Two of these carry the fingers of a small gripper, so 2,000 are needed a year; each slides 2.5 mm inward from open, may be pulled away from the housing with 250 N, and sees 160 N of grip up to 12 mm below its finger face. Positions are from the gripper's centre and the housing's jaw face, with the jaw open: the housing ends at 25 mm and has a channel 7.5 mm wide and 9.1 mm high, with three grooves a side at 2.8, 5.1 and 7.4 mm, 11.7 mm over their floors, 1.46 mm wide at the mouth, with 12° flanks. A wedge drives it by a slide 5.8 mm wide on a 3 mm web, leaning 32°, with faces 3.2 and 5.75 mm from an apex 0.9 mm up on the axis; the web stands on a core 5.8 mm wide, whose face is 0.15 mm from that apex; a plate covers the middle to 5.75 mm out and 0.6 mm in, and the finger takes M2.5 screws and 4 mm sleeves at 14 and 22 mm.

Guide and wedge both rub on this part, so it is 16MnCr5: milled from bar, case-hardened, ground where it matters, and blackened.

It is 22.1 mm long, flush with the housing when open, and keeps 0.4 mm from the centre when shut. Three ribs a side, 1.4 mm thick at the root, fill the grooves with 0.05 mm of play per flank. If one pair took all 250 N on the 14 mm of solid jaw outside the T-slot, the roots would see 29 MPa. Only the four outer flanks are ground; the play lets the milled ones move a little in the quench.

The T-slot clears the slide by 0.03 mm per face, and its mouth is flared so that the wedge can enter from below. It is 6 mm wide, which leaves 0.65 mm of wall behind the ribs.

The finger face stands 1 mm proud of the housing. The inner 6 mm is cut back by 1.9 mm to pass over the plate with 0.3 mm to spare.

The model, in CadQuery:

```python
"""Base jaw. x runs outward from its inner end, 2.9 mm from the gripper's centre when open;
z runs up from its finger face, 1 mm below the housing's jaw face."""

from math import cos, radians, sin, tan
import cadquery as cq

EDGE = 0.2  # broken edges and hole mouths
DRILL_POINT = 118
PITCH = {1.6: 0.35, 2: 0.4, 2.5: 0.45, 3: 0.5}
RUN_OUT = 2.5  # pitches drilled beyond a blind thread
BODY_L = 50
SCREW_M = 2.5
RIB_Z, RIB_PITCH, RIB_COUNT, RIB_ROOT, RIB_FLANK = 2.8, 2.3, 3, 1.4, 12
WEDGE_ANGLE = 32
WEDGE_Z = 0.9
CORE_FACE = 0.15
SLIDE_INNER = 3.2
SLIDE_OUTER = 5.75
JAW_L, JAW_W, JAW_H, JAW_OVER_RIBS, JAW_PROUD = 22.1, 7.3, 9.8, 11.3, 1
JAW_STEP_L, JAW_STEP_H, RIB_LEAD = 6, 1.9, 0.6
T_SLOT_W, T_NECK_W, LIP_GAP, SLIDE_PLAY = 6, 3.3, 0.2, 0.03
LIP_LEAD, FLOOR_LEAD = 1.1, 0.3  # depths of the two V-grooves that flare the T-slot's mouth
JAW_X = BODY_L / 2 - JAW_L
FINGER_HOLE_X, FINGER_HOLE_PITCH, JAW_THREAD_DEPTH = 18, 8, 6.7
FINGER_SEAT_D, SLEEVE_DEPTH = 4, 2  # for 4 mm centring sleeves
SIDES = (-1, 1)
FINGER_HOLES = [FINGER_HOLE_X + i * FINGER_HOLE_PITCH / 2 for i in SIDES]
RIBS = [RIB_Z + k * RIB_PITCH for k in range(RIB_COUNT)]


def drilled(*steps, mouth=EDGE):
    """A hole along +z in steps of (diameter, depth), with a chamfered mouth; it ends in the drill's point."""
    points, top = [(0, 0), (steps[0][0] / 2 + mouth, 0)], mouth
    for diameter, depth in steps:
        points += [(diameter / 2, top), (diameter / 2, depth)]
        top = depth
    tip = steps[-1][0] / 2 / tan(radians(DRILL_POINT / 2))
    points.append((0, top + tip))
    return cq.Workplane("XZ").polyline(points).close().revolve(360, (0, 0, 0), (0, 1, 0))


def core_hole(size, depth):
    """Diameter and depth of the tap drill under a blind thread."""
    return size - PITCH[size], depth + RUN_OUT * PITCH[size]


def rib_half(y):
    """Half the thickness of a guide rib, at y from the middle."""
    return RIB_ROOT / 2 - (y - JAW_W / 2) * tan(radians(RIB_FLANK))


def guide_section(width, over_ribs, bottom, top):
    """Corners (y, z) of the multi-tooth guide, with z from the jaw face."""
    root, tip = width / 2, over_ribs / 2
    teeth = [(y, z + way * rib_half(y)) for z in RIBS for y, way in ((root, -1), (tip, -1), (tip, 1), (root, 1))]
    side = [(root, bottom), *teeth, (root, top)]
    return side + [(-y, z) for y, z in reversed(side)]


def slide_plane(apex=(0, 0, 0)):
    """Square to the right-hand slide of the wedge: x out through the slide's faces, z along it."""
    a = radians(WEDGE_ANGLE)
    return cq.Plane(origin=apex, xDir=(cos(a), 0, -sin(a)), normal=(sin(a), 0, cos(a)))


def slide_x(face, z):
    """Where a face of the slide lies, at z over the apex."""
    return face / cos(radians(WEDGE_ANGLE)) + z * tan(radians(WEDGE_ANGLE))


JAW_APEX = (-JAW_X, 0, JAW_PROUD + WEDGE_Z)  # the wedge's apex, seen from the open jaw
JAW_HOLES = [(x - JAW_X, 0) for x in FINGER_HOLES]
JAW_LEADS = [(slide_x(face, depth) - JAW_X, JAW_APEX[2] + depth)  # roots of the V-grooves
             for face, depth in ((SLIDE_INNER - SLIDE_PLAY, LIP_LEAD), (SLIDE_OUTER + SLIDE_PLAY, FLOOR_LEAD))]

jaw = (
    cq.Workplane("YZ", origin=(0, 0, JAW_PROUD))
    .polyline(guide_section(JAW_W, JAW_OVER_RIBS, -JAW_PROUD, JAW_H - JAW_PROUD))
    .close()
    .extrude(JAW_L)
)

# lead-ins at both ends of the ribs
plan = (
    cq.Workplane("XY")
    .box(JAW_L, JAW_OVER_RIBS, JAW_H, centered=(False, True, False))
    .edges("|Z")
    .chamfer(RIB_LEAD)
)
jaw = jaw.intersect(plan)

# passes the cover plate
jaw = jaw.cut(cq.Workplane("XY").box(2 * JAW_STEP_L, JAW_OVER_RIBS, JAW_STEP_H, centered=(True, True, False)))

# slanted T-slot, behind a pocket for the wedge's core
for face, length, width in (
    (CORE_FACE + LIP_GAP, JAW_H, T_SLOT_W),
    (SLIDE_OUTER + SLIDE_PLAY, JAW_H, T_NECK_W),
    (SLIDE_OUTER + SLIDE_PLAY, SLIDE_OUTER - SLIDE_INNER + 2 * SLIDE_PLAY, T_SLOT_W),
):
    jaw = jaw.cut(
        cq.Workplane(slide_plane(JAW_APEX))
        .center(face - length / 2, 0)
        .rect(length, width)
        .extrude(JAW_L, both=True)
    )

# lead-ins under the lips and on the floor
for x, z in JAW_LEADS:
    depth = z - JAW_STEP_H
    jaw = jaw.cut(
        cq.Workplane("XZ")
        .polyline([(x, z), (x - depth, JAW_STEP_H), (x + depth, JAW_STEP_H)])
        .close()
        .extrude(JAW_W / 2, both=True)
    )

finger_hole = drilled(
    (FINGER_SEAT_D, SLEEVE_DEPTH), (SCREW_M, JAW_THREAD_DEPTH), core_hole(SCREW_M, JAW_THREAD_DEPTH)
)
for x, y in JAW_HOLES:
    jaw = jaw.cut(finger_hole.translate((x, y, 0)))

result = jaw
```
